Where the drive shaft leaves a valve's neck, we want a last barrier against water that has passed the seals further in. Design the ring that carries it.

Heights are measured down from the actuator's mounting face. The neck has a 43 H7 counterbore, 24.5 mm deep, with a 45 mm mouth tapering at 20 degrees a side. The shaft is 34.96 mm and turns 90 degrees. Bearings further down carry it, but it may still shift up to 0.19 mm sideways, and your part must not take that load. The actuator covers the counterbore, so nothing may stand above the face.

Design for 15 bar and 100 °C. With the shaft removed, a workshop must be able to pull the part out and renew the seals. The yearly need is 1,500.

Two leak paths need closing, along the shaft and along the counterbore, so the bush carries one O-ring inside and one outside, both of 2.5 mm cord.

The bore is 35.4 mm. That leaves 0.22 mm all round, or about 0.20 mm once the bush is pressed in, against the shaft's 0.19 mm shift. Only rubber should touch the shaft, but the margin is thin and has to be tested. Both grooves have their floor at 39 mm diameter. The inner ring is squeezed by 19 percent with the shaft centred, and stays between 12 and 27 percent as it shifts. The outer one has 20 percent. The grooves sit at different heights, since back to back they would cut through the wall.

The outside is 43.05 mm for a press fit, with a slim chamfer to start it. At 24 mm long it ends 0.5 mm below the face. A puller can hook into the inner groove.

Bronze does not rust in the damp neck. Turning it from tube in one chucking keeps bore, outside and grooves concentric.

The part in CadQuery (millimetres):

```python
"""Seal bush. Heights count up from its inner end, which sits 24.5 mm below the actuator's mounting face."""

import cadquery as cq

SHAFT_D, CHAMFER = 35, 0.5
BUSH_D = 43
BUSH_L = 24
BUSH_TIGHT = 0.05
BUSH_LEAD_IN = 1.5
BUSH_BORE = 35.4  # only the O-ring touches the shaft
GROOVE_W = 3.2
GROOVE_DEPTH = 2
GROOVE_IN = 9
GROOVE_OUT = 17

outer_r = (BUSH_D + BUSH_TIGHT) / 2
bore_r = BUSH_BORE / 2

# half section, with the lead-in chamfers at the bottom
bush = (
    cq.Workplane("XZ")
    .polyline(
        [
            (bore_r + CHAMFER, 0),
            (outer_r - CHAMFER, 0),
            (outer_r, BUSH_LEAD_IN),
            (outer_r, BUSH_L),
            (bore_r, BUSH_L),
            (bore_r, BUSH_LEAD_IN),
        ]
    )
    .close()
    .revolve(360, (0, 0, 0), (0, 1, 0))
)

# O-ring grooves
grooves = (
    cq.Workplane("XZ")
    .pushPoints([(SHAFT_D / 2, GROOVE_IN), (BUSH_D / 2, GROOVE_OUT)])
    .rect(2 * GROOVE_DEPTH, GROOVE_W)
    .revolve(360, (0, 0, 0), (0, 1, 0))
)

result = bush.cut(grooves)
```
